- Job: carries the guide rail of a 500 mm linear stage and bolts it to an optical bench. 150 a year.
- Datum: middle of the underside, x along the stage.
- Bench: M6 holes at x = 50n, y = ±50, or 1/4-20 holes at 50.8n, ±50.8, for n from -5 to 5.
- Rail: steel, 600 x 60; M5 screws at x = ±50, ±150, ±250, y = ±15, reaching 4.6 below its foot. Two 3 mm pins at (0, 0) and (280, 0) stand out 4.
- Cover blocks: M3 at x = ±80, ±282, ±295, y = ±37.5.
- Sensor boards: M2.5 at y = -35.5, x = ±265, ±231.5, -27, 22.5.
- Wire clips: M2.5 at (-170, -37.3) and (150, -37.3).
- Load: 196 N, with 10 N m in pitch and roll.
- Storage 0 to 50 °C; mass at most 3 kg; width at most 135.

The rail is steel, so the base is too: an aluminium plate would grow 0.007 mm a kelvin more over 600 mm and bend the pair. I use S235 plate, 600 x 120 x 5. Five millimetres hold the rail screws' 4.6 mm of thread and keep their tips off the bench; 6 mm would weigh about 3.3 kg.

The outline and the 22 bench slots are cut by laser. Each slot is 7 wide and runs from its metric to its inch position, so one base fits both benches. Holes are then drilled and tapped.

The first pin gets a close hole and the second a slot 5 long, which fixes the rail's direction without fighting the pins' spacing. Both faces are ground, because the rail takes its straightness from the top and the bench meets the underside. Blackening protects the steel and adds almost no thickness.

CAD program (CadQuery, mm):

```python
"""Base."""

import math
import cadquery as cq

SIDES = (-1, 1)
M25, M3, M5 = 2.5, 3, 5
DOWEL_D = 3


def four(a, b):
    """The corners of a rectangle about the origin."""
    return [(i * a, j * b) for i in SIDES for j in SIDES]


TRAVEL = 500
BASE_L, BASE_W, BASE_T, BASE_STRAIGHT, BASE_R, BASE_EDGE = 600, 120, 5, 524, 50, 0.3
METRIC_GRID, INCH_GRID, BENCH_SLOT_W = 50, 50.8, 7
BENCH_SLOTS = [((n * METRIC_GRID, s * METRIC_GRID), (n * INCH_GRID, s * INCH_GRID)) for s in SIDES for n in range(-5, 6)]
RAIL_BOLTS = [(x, s * 15) for s in SIDES for x in range(-250, 251, 100)]
RAIL_DOWELS, DOWEL_SLOT_L = [(0, 0), (280, 0)], 5  # the base has a hole for the first, amid the screws, and a slot for the second
SIDE_BOLT_X = 288.5
SUPPORT_BOLT_X = 6.5
SUPPORT_BOLT_Y = 37.5
STOP_X = 80
SENSOR_Y = -35.5
FLAG_W = 12
LIMIT_X, ORIGIN_GAP = TRAVEL / 2 + 0.5 + FLAG_W / 2, 8
LIMIT_BOARD, ORIGIN_BOARD = (-25, 8.5), (-25, 24.5)
BOARDS = [(LIMIT_BOARD, LIMIT_X, 1), (ORIGIN_BOARD, FLAG_W / 2 - ORIGIN_GAP, 1), (LIMIT_BOARD, -LIMIT_X, -1)]  # kind, place, way round
STANDOFFS = [(x + way * slot, SENSOR_Y) for board, x, way in BOARDS for slot in board]
CLIPS = [(x, -37.3) for x in (-170, 150)]
SUPPORTS, STOPS = four(SIDE_BOLT_X, 1), four(STOP_X, 1)
SUPPORT_BOLTS = [(x + i * SUPPORT_BOLT_X, s * SUPPORT_BOLT_Y) for x, s in SUPPORTS for i in SIDES]
STOP_BOLTS = [(x, s * SUPPORT_BOLT_Y) for x, s in STOPS]

BASE_TAPS = {M5: RAIL_BOLTS, M3: SUPPORT_BOLTS + STOP_BOLTS, M25: STANDOFFS + CLIPS}

base = (
    cq.Workplane("XY")
    .box(BASE_STRAIGHT + 2 * BASE_R, BASE_W, BASE_T, centered=(True, True, False))
    .edges("|Z")
    .fillet(BASE_R)
    .intersect(cq.Workplane("XY").box(BASE_L, BASE_W, BASE_T, centered=(True, True, False)))
    .faces(">Z")
    .edges()
    .chamfer(BASE_EDGE)
)

for (x1, y1), (x2, y2) in BENCH_SLOTS:
    length = math.hypot(x2 - x1, y2 - y1) + BENCH_SLOT_W
    angle = math.degrees(math.atan2(y2 - y1, x2 - x1))
    base = base.cut(
        cq.Workplane("XY")
        .center((x1 + x2) / 2, (y1 + y2) / 2)
        .slot2D(length, BENCH_SLOT_W, angle)
        .extrude(BASE_T)
    )

for d, points in BASE_TAPS.items():
    base = base.faces(">Z").workplane(origin=(0, 0, BASE_T)).pushPoints(points).hole(d)

base = (
    base.faces(">Z")
    .workplane(origin=(0, 0, BASE_T))
    .pushPoints(RAIL_DOWELS[:1])
    .cskHole(DOWEL_D, DOWEL_D + 2 * BASE_EDGE, 90)
)
base = base.cut(
    cq.Workplane("XY")
    .center(*RAIL_DOWELS[1])
    .slot2D(DOWEL_SLOT_L, DOWEL_D)
    .extrude(BASE_T)
)

result = base
```
